Please design the bowl that holds the waiting coins over a turning, pocketed disc. Sizes are in mm from the centre of the coin track, which falls 30° to the rear; angles are from the front.

- Disc: radius 114.5, rim top 2.5 up. Its cone rises from radius 81.3 at 2.5 up to radius 20 at 17 up. Pockets are centred at radius 97.6.
- Pocketed coins stay below the rim. Loose ones, 1.67 thick or more, mustn't reach the front, where windows lie within ±82°.
- Plate: radius 125, with holes for 2.9 screws at radius 120.5, ±114° and ±156°. Another rail fills ±104.5°.
- Two strip brushes: back 4x4x30, bristles 12 long and 2 thick.
- Hopper outlet: its lowest edge is plumb 33 above the track's centre height, 65 to the rear.

Load: 400 coins, 25 N, 0.5 litre. Yearly need: 20,000.

The bowl must keep 0.5 litre of coins at the low rear while pocketed coins leave it. It is a single ABS injection moulding.

The wall leans inward by 22° from square to the track. On the tilted track its rear then stands only 8° off plumb, opening upward, and the mould's core can still draw out from below. The rim rises past the hopper's outlet, so coins fall inside it. The bowl holds an estimated 0.74 litre.

At the front a dam bends round the disc's middle and sweeps back 30° on each side. It follows the cone with a 1 mm gap, less than the thinnest coin.

Over the pockets' path each arm has a gate, 31 mm long, with a slot above it for a brush. The bristles end 0.1 mm above the rim and sweep back riding coins, where a hard edge could wedge them. A 3 mm flange takes four screws, and a rail inside it covers the disc's edge with 0.3 mm to spare.

The part in CadQuery (millimetres):

```python
"""Coin wall."""

from math import cos, radians, sin, tan
import cadquery as cq

WALL, DRAFT, GAP = 2.5, 1, 0.3  # all mouldings
CLEAR_D = 3.3
TILT = 30
PLATE_Z = 136
PLATE_R = 125
GAUGE_R = 84
DISC_R = 114.5
RIM_Z = 2.5
GUIDE_R = (110.8, 123.5)
GUIDE_H = 5
GUIDE_SPAN = 104.5
FLANGE_T = 3
RIM_SCREW_R = 120.5
COIN_WALL_SCREWS = (114, 156, -156, -114)
COIN_WALL_LEAN, COIN_WALL_TOP, COIN_WALL_RISE = 22, 187, 8  # its top over the middle, and how it rises to the front
DAM_R, DAM_SKEW, DAM_GAP = 21, 30, 1  # the coin wall's front keeps the heap off the windows
BRUSH_L = 30
BRUSH_BACK = 4
BRUSH_TRIM = 12
BRUSH_AT = 93.5
BRUSH_GAP = 0.1
HUB_H = 12
HUB_BORE_DEEP = 11
SPIGOT_H = 4
DISC_FLOAT = 0.5
DOME_R = 20
SHAFT_OUT = 15
HUB_Z = SHAFT_OUT - WALL - HUB_BORE_DEEP
WASHER_Z = HUB_Z + HUB_H + SPIGOT_H
DISC_TOP = WASHER_Z - DISC_FLOAT
LIP_Z = RIM_Z + GAP
BRUSH_Z = RIM_Z + BRUSH_GAP + BRUSH_TRIM


def slope(angle):
    return tan(radians(angle))


def polar(r, angle):
    return (-r * cos(radians(angle)), -r * sin(radians(angle)))


BRUSH_SEATS = [
    cq.Location((0, 0, 0), (0, 0, 1), side * DAM_SKEW)
    * cq.Location((-DAM_R - BRUSH_BACK, -side * BRUSH_AT, BRUSH_Z))
    for side in (1, -1)
]


def turned(points, start=0, end=360):
    """A profile of (r, z) points, revolved between two angles."""
    plane = cq.Plane(origin=(0, 0, 0), xDir=(*polar(1, start), 0), normal=(*polar(1, start - 90), 0))
    return cq.Workplane(plane).polyline(points).close().revolve(end - start, (0, 0, 0), (0, 1, 0))


def tapered(length, width, z, height, angle=DRAFT):
    """A rectangle at level z that narrows as it rises by height."""
    return cq.Workplane("XY", origin=(0, 0, z)).rect(length, width).extrude(height, taper=angle)


DOME = [(GAUGE_R - 2.7, RIM_Z), (DOME_R, DISC_TOP)]
SHOULDER_R = RIM_SCREW_R - 3.1
RAIL = [(GUIDE_R[0], LIP_Z), (DISC_R + 0.6, LIP_Z), (DISC_R + 0.6, 0), (GUIDE_R[1], 0), (GUIDE_R[1] - 0.1, FLANGE_T),
        (SHOULDER_R, FLANGE_T), (SHOULDER_R, GUIDE_H)]  # lies over the disc's edge


def bowl(grow=0):
    """The room for the heap, between the leaning wall and the dam."""
    foot, height, nose = GUIDE_R[0] + grow, 100, DAM_R + grow
    tip, far = -nose / cos(radians(DAM_SKEW)), 2 * PLATE_R
    plan = (
        cq.Workplane("XY")
        .moveTo(far, -far)
        .lineTo(far, far)
        .lineTo(tip + far * slope(DAM_SKEW), far)
        .lineTo(*polar(nose, -DAM_SKEW))
        .threePointArc((-nose, 0), polar(nose, DAM_SKEW))
        .lineTo(tip + far * slope(DAM_SKEW), -far)
        .close()
    )
    top = (
        cq.Location((0, 0, 0), (0, 1, 0), -TILT)
        * cq.Location((0, 0, COIN_WALL_TOP - PLATE_Z), (0, 1, 0), COIN_WALL_RISE)
    )
    above = cq.Workplane("XY").rect(2 * far, 2 * far).extrude(far).val().moved(top)
    return (
        turned([(0, LIP_Z), (foot, LIP_Z), (foot - height * slope(COIN_WALL_LEAN), LIP_Z + height), (0, LIP_Z + height)])
        .intersect(plan.extrude(2 * height, taper=DRAFT))
        .cut(above)
    )


def over_disc():
    """The disc, and the gap between it and the dam."""
    return turned([(0, 0), (DOME[0][0], 0), *[(r, z + DAM_GAP) for r, z in DOME], (0, DISC_TOP + DAM_GAP)])


def brush_room():
    """A gate in the dam, and over it the slot for a brush's back."""
    gate = tapered(3 * BRUSH_BACK, BRUSH_L + 1, -BRUSH_Z, BRUSH_Z)
    return gate.union(tapered(BRUSH_BACK + 0.2, BRUSH_L + 0.3, 0, BRUSH_BACK, 0.5))


def brush_holder():
    return tapered(
        BRUSH_BACK + 9, BRUSH_L + 6, LIP_Z - BRUSH_Z, BRUSH_Z - LIP_Z + BRUSH_BACK + 2
    ).translate((2, 0, 0))


start = GUIDE_SPAN + 0.5
wall = bowl(WALL).union(turned(RAIL + [(GUIDE_R[0], GUIDE_H)], start, 360 - start))
for seat in BRUSH_SEATS:
    wall = wall.union(brush_holder().val().moved(seat))
wall = wall.cut(bowl()).cut(over_disc())
for seat in BRUSH_SEATS:
    wall = wall.cut(brush_room().val().moved(seat))
screws = (
    cq.Workplane("XY")
    .pushPoints([polar(RIM_SCREW_R, a) for a in COIN_WALL_SCREWS])
    .circle(CLEAR_D / 2)
    .extrude(FLANGE_T)
)
wall = wall.cut(screws)

result = wall
```
